- Holds a moulded silicone gasket in place round the mouth of a vacuum oven. The gasket straddles this part and is pulled off by hand for cleaning.
- Datum: front face of the chamber's stainless flange, on which the part stands.
- The gasket's foot is 16 mm wide, starting at the chamber's 457 mm square opening (corners R25). The part runs along the middle of that foot.
- The door's glass rests 26 mm in front of the flange and can move 3 mm closer. It must never touch metal.
- Under vacuum, air pushes the gasket inward with 0.101 MPa over its 26 mm height.
- About 205 °C, solvent vapour.
- Yearly need: 500.

Without a support, the vacuum would pull the rubber hoop into the chamber. The push is 0.101 × 26 = 2.6 N per mm of length, acting about 13 mm up. A 3 mm upright wall sees 6 × 2.6 × 13 / 3² = 23 MPa at its foot, so strength is ample.

The wall is 16 mm high. With the glass fully in, 23 mm from the flange, 7 mm remains for rubber between glass and metal.

Flat bar, 3 × 16 mm, suits this shape. It is bent the easy way round four corners of R31.5 inside and closed with one butt weld. Cutting the same hoop from plate would waste nearly all of it. The hoop is 470 mm square inside and 476 mm outside, centred on the gasket's foot.

Stainless 304 matches the flange for welding. Polishing rounds the edges, so they do not cut the silicone.

The model, in build123d:

```python
"""Gasket rim. The edges under the gasket are rounded in polishing"""

import math
from build123d import *

CHAMBER = 457
CORNER_R = 25
RIM_T = 3
RIM_H = 16
GASKET_W = 16


def slab(width, height, radius, span, points=((0, 0),), plane=Plane.XY, mode=Mode.ADD, taper=0):
    """Rectangles with round corners at points of a plane, from the first height over it to the second."""
    with BuildSketch(plane.offset(span[0])) as shape:
        with Locations(*points):
            RectangleRounded(width, height, radius) if radius else Rectangle(width, height)
    extrude(shape.sketch, amount=abs(span[1] - span[0]), dir=plane.z_dir * math.copysign(1, span[1] - span[0]), taper=taper, mode=mode)


def frame(inside, outside, span, mode=Mode.ADD):
    """A square ring whose corners are concentric with the chamber's."""
    with BuildPart() as hoop:
        slab(outside, outside, CORNER_R + (outside - CHAMBER) / 2, span)
        slab(inside, inside, CORNER_R + (inside - CHAMBER) / 2, span, mode=Mode.SUBTRACT)
    add(hoop.part, mode=mode)


with BuildPart() as part:
    frame(CHAMBER + GASKET_W - RIM_T, CHAMBER + GASKET_W + RIM_T, (0, RIM_H))

result = part.part
```
